The frame of a two-handed riveter; it ties the nose to the pivots of both handles. Positions are from its front face, on the tool's axis.
- Front: a sleeve with an M24 x 1 thread enters 9 to 11 mm. A lock ring, 33 mm across at its seat, jams on the face.
- Inside: a jaw case of 17.8 mm diameter travels 9 mm, its rear end reaching 22.5 mm. Behind it a 15.92 mm pull tube must be guided.
- Pivots: 23.5 mm back, 19.5 mm to each side, square to the plane of the handles. Screws have a 5.97 mm shank, a 10 mm head, and 30 mm between head and washer.
- Handles: 16 mm wide, swinging from 11 to 64 degrees off the axis, with ends that turn within 10 mm of the pivot.
- A crosshead comes as near as 50 mm.
- Load: 12 kN pushed back on the thread, giving up to 6.8 kN at each pivot.
- Light; knocks and oily hands.
- 10,000 a year.

Light weight, forks on both sides and 10,000 a year point to a pressure die casting in aluminium A380. It is then faced, bored, tapped, reamed and powder coated.

The pivots size the cheeks. Each is 6.3 mm thick there, so the bearing stress is 6800 / (2 x 6.3 x 6) = 90 MPa, against a yield of about 160. The forks are cored from the rear and widen by 2 degrees a side, from 16.2 mm at the front, so the slides draw out and the 16 mm handles fit.

The bore steps down from the M24 x 1 thread to a drafted chamber for the case, then to a 16 mm guide for the tube, about 15 mm long. Round-ended grooves at the cheeks' roots are open to the forks all along, so no thin web stands between groove and fork. Four cored holes in the rear face thin the metal above and below the guide. Shallow pockets seat the screw heads and washers 30 mm apart.

The model, in CadQuery:

```python
"""Body. x runs back along the tool's axis from the tip of the nose; the front face is at x = 34.5 (BODY_X0)."""

from math import radians, tan
import cadquery as cq

PIVOT_X, PIVOT_Y, PIN_D = 58, 19.5, 6
BODY_X0, BODY_X1, BODY_EDGE = 34.5, 79.5, 4
BODY_T, BODY_DRAFT = 34, 2
BODY_FRONT_Y, BODY_APEX, BODY_REAR_Y, BODY_EAR_R = 16, (60, 38), 11.5, 15
FACE_D, FACE_CONE, FACE_STOCK = 31, 52, 0.8  # the lock ring's seat, and the cone that flows from it
FORK_TIP, FORK_MOUTH, FORK_W, HUB_Y = (42.5, 18), (47.3, 22.5), 16.2, (14.3, 11.8)
RELIEF_AT, RELIEF_R = (43, 13.3, 7.9), 1.5  # round-ended grooves at the cheeks' roots, open to the fork all along
BODY_TAP_L, BODY_BORE_L, CHAMBER_D, CHAMBER_X = 12.5, 14, 19.5, 64
CORE_AT, CORE_R = (66, 5, 11.7), 1.7  # four cored holes in the rear face
SEAT_D = 10.8
PIVOT_GRIP = 30  # between the seats of head and washer
RECESS, RECESS_X, RECESS_DEPTH = (29, 20, 3), 56.5, 0.4
SLEEVE_THREAD = 24
FINE_PITCH = 1
GUIDE_D = 16
PIVOTS = [(PIVOT_X, PIVOT_Y), (PIVOT_X, -PIVOT_Y)]


def body_outside():
    half = [(BODY_X0 - FACE_STOCK, BODY_FRONT_Y), BODY_APEX, (BODY_X1, BODY_REAR_Y)]
    outline = [(x, -y) for x, y in half] + half[::-1]
    plan = (
        cq.Sketch()
        .polygon(outline + outline[:1])
        .vertices(">Y or <Y")
        .fillet(BODY_EAR_R)
        .reset()
    )
    # seats of the screw heads, and of the washers underneath
    seats = (
        cq.Workplane("XY", origin=(0, 0, PIVOT_GRIP / 2))
        .pushPoints(PIVOTS)
        .circle(SEAT_D / 2)
        .extrude(BODY_T / 4, taper=-5)
    )
    slope = tan(radians(FACE_CONE))
    tip = BODY_X0 - FACE_D / 2 / slope
    cone = (
        cq.Workplane("XY")
        .polyline([(tip, 0), (tip + 70, 0), (tip + 70, 70 * slope)])
        .close()
        .revolve(360, (0, 0), (1, 0))
    )
    # recess for the label
    length, width, radius = RECESS
    recess = (
        cq.Workplane("XY", origin=(RECESS_X, 0, BODY_T / 2))
        .placeSketch(cq.Sketch().rect(length, width).vertices().fillet(radius).reset())
        .extrude(-RECESS_DEPTH, taper=20)
    )
    return (
        cq.Workplane("XY")
        .placeSketch(plan)
        .extrude(BODY_T / 2, taper=BODY_DRAFT)
        .faces(">Z")
        .edges("not <X")
        .fillet(BODY_EDGE)
        .cut(seats)
        .mirror("XY", union=True)
        .intersect(cone)
        .cut(recess)
    )


def body_fork(reach=70):
    """The room for one handle, cored from the rear beside the hub."""
    step, end, draft = BODY_X0 + BODY_BORE_L, FORK_TIP[0] + reach, tan(radians(BODY_DRAFT))
    relief = (
        cq.Workplane(obj=cq.Solid.makeCone(RELIEF_R, RELIEF_R + 60 * draft, 60))
        .edges("<Z")
        .fillet(RELIEF_R - 0.1)
        .rotate((0, 0, 0), (0, 1, 0), 90)
    )
    core = cq.Workplane(obj=cq.Solid.makeCone(CORE_R, CORE_R + 40 * draft, 40)).rotate((0, 0, 0), (0, 1, 0), 90)

    outline = [
        (FORK_TIP[0], HUB_Y[0]),
        (step + 1, HUB_Y[0] - 0.3),
        (step + 5, HUB_Y[1]),
        (end, HUB_Y[1] - (end - step - 5) * draft),
        (end, reach),
        (FORK_MOUTH[0], reach),
        FORK_MOUTH,
        FORK_TIP,
    ]
    plan = (
        cq.Sketch()
        .polygon(outline + outline[:1])
        .vertices(cq.selectors.BoxSelector((0, 0, -1), (end - 1, reach - 1, 1)))
        .fillet(1.6)
        .reset()
    )
    room = cq.Workplane("XY", origin=(0, 0, -FORK_W)).placeSketch(plan).extrude(2 * FORK_W)

    x0, rise = FORK_TIP[0] - 1, FORK_W / 2 + (reach + 2) * draft
    fork = (
        cq.Workplane("XZ")
        .polyline([(x0, -FORK_W / 2), (end + 1, -rise), (end + 1, rise), (x0, FORK_W / 2)])
        .close()
        .extrude(-reach)
        .intersect(room)
        .edges()
        .filter(lambda e: abs(e.Center().z) > 5 and e.Center().x < end - 1 and e.Center().y < reach - 1)
        .fillet(1.2)
    )
    for side in (1, -1):
        # cores out the hub's corners
        fork = fork.union(relief.translate((RELIEF_AT[0], RELIEF_AT[1], side * RELIEF_AT[2])))
        # and the metal above and below the guide
        fork = fork.union(core.translate((CORE_AT[0], CORE_AT[1], side * CORE_AT[2])))
    return fork


tap, bore, minor = BODY_X0 + BODY_TAP_L, BODY_X0 + BODY_BORE_L, (SLEEVE_THREAD - FINE_PITCH) / 2
chamber_end = CHAMBER_D / 2 - (CHAMBER_X - bore) * tan(radians(BODY_DRAFT))

fork = body_fork()
front_stock = cq.Workplane("YZ", origin=(BODY_X0, 0, 0)).rect(100, 100).extrude(-10)
inside = (
    cq.Workplane("XY")
    .polyline([
        (BODY_X0, 0),
        (BODY_X1, 0),
        (BODY_X1, GUIDE_D / 2),
        (CHAMBER_X + 1, GUIDE_D / 2),
        (CHAMBER_X, chamber_end),
        (bore, CHAMBER_D / 2),
        (bore, minor),
        (tap, minor),
        (tap, SLEEVE_THREAD / 2),
        (BODY_X0, SLEEVE_THREAD / 2),
    ])
    .close()
    .revolve(360, (0, 0), (1, 0))
)
pins = cq.Workplane("XY").pushPoints(PIVOTS).circle(PIN_D / 2).extrude(BODY_T, both=True)

result = (
    body_outside()
    .cut(fork)
    .cut(fork.mirror("XZ"))
    .cut(front_stock)
    .cut(inside)
    .cut(pins)
)
```
